A connector box on a cutting machine's leg collects its motor, switch and signal leads. This is the plate between leg and box. The box's centre is the datum.

- Box wall: a 200 x 120 mm tube with 8 mm outer corners, standing on the plate and welded all round outside.
- Leg: a tube 80 mm wide with 8 mm corners, taller than the box, its middle 30 mm to the right. The plate is welded to it.
- Lid: held by four long M5 spacers that screw into the plate at ±87 mm across and ±25 mm up and down, with 8 mm of thread.
- Terminal block: two M4 screws at ±68 mm, level with the centre, which enter up to 5 mm. One of them lies over the leg.
- Plugs are pulled downward by hand, up to 100 N.
- Dust must stay out. 60 a year.

Thread depth settles the thickness. At 6 mm the plate gives an M5 spacer seven turns and lets the M4 screws end inside it, so the one in front of the leg needs no hole in the leg. The spacers' threads come out 2 mm behind, but there the plate stands free on both sides of the leg. The right M4 thread opens over the leg's rounded corner, its centre 2 mm inside the leg's edge, and an unbroken weld down that side would run into it. So that weld is made in two runs, which stop 15 mm above and below the thread's centre. They leave 102 of its 132 mm, and the weld on the leg's left side runs through. The model shows no welds, so the gap goes on the welding drawing.

The outline is the tube's, 6 mm larger all round: 212 x 132 mm with 14 mm corners. That rim carries the outside fillet weld, which seals the box without filler.

As the leg is off centre, the plate overhangs it by 96 mm on the left. The tube welded to it stiffens that overhang against the pull on the plugs.

It is laser cut from S235, which welds to leg and tube, then tapped. The six threads are the only holes, and each is filled by its screw.

The part in build123d (millimetres):

```python
"""Box back."""

from build123d import *

BOTH = (1, -1)
BOX_TUBE = (200, 120, 4, 8)
BOX_BACK_T = 6
BOX_RIM = 6
BOX_SCREWS = (174, 50)
BLOCK_SCREWS = 136


def grid(dx, dy, x=0, y=0):
    return [(x + i * dx / 2, y + j * dy / 2) for i in BOTH for j in BOTH]


BLOCK_FIXINGS = [(side * BLOCK_SCREWS / 2, 0) for side in BOTH]  # the weld to the leg stops 15 above and below the right one
t = BOX_BACK_T
rim = BOX_RIM
drilled = ((5, grid(*BOX_SCREWS)), (4, BLOCK_FIXINGS))

with BuildPart() as plate:
    with BuildSketch():
        RectangleRounded(BOX_TUBE[0] + 2 * rim, BOX_TUBE[1] + 2 * rim, BOX_TUBE[3] + rim)
        for d, points in drilled:
            with Locations(*points):
                Circle(d / 2, mode=Mode.SUBTRACT)
    extrude(amount=t)

result = plate.part
```
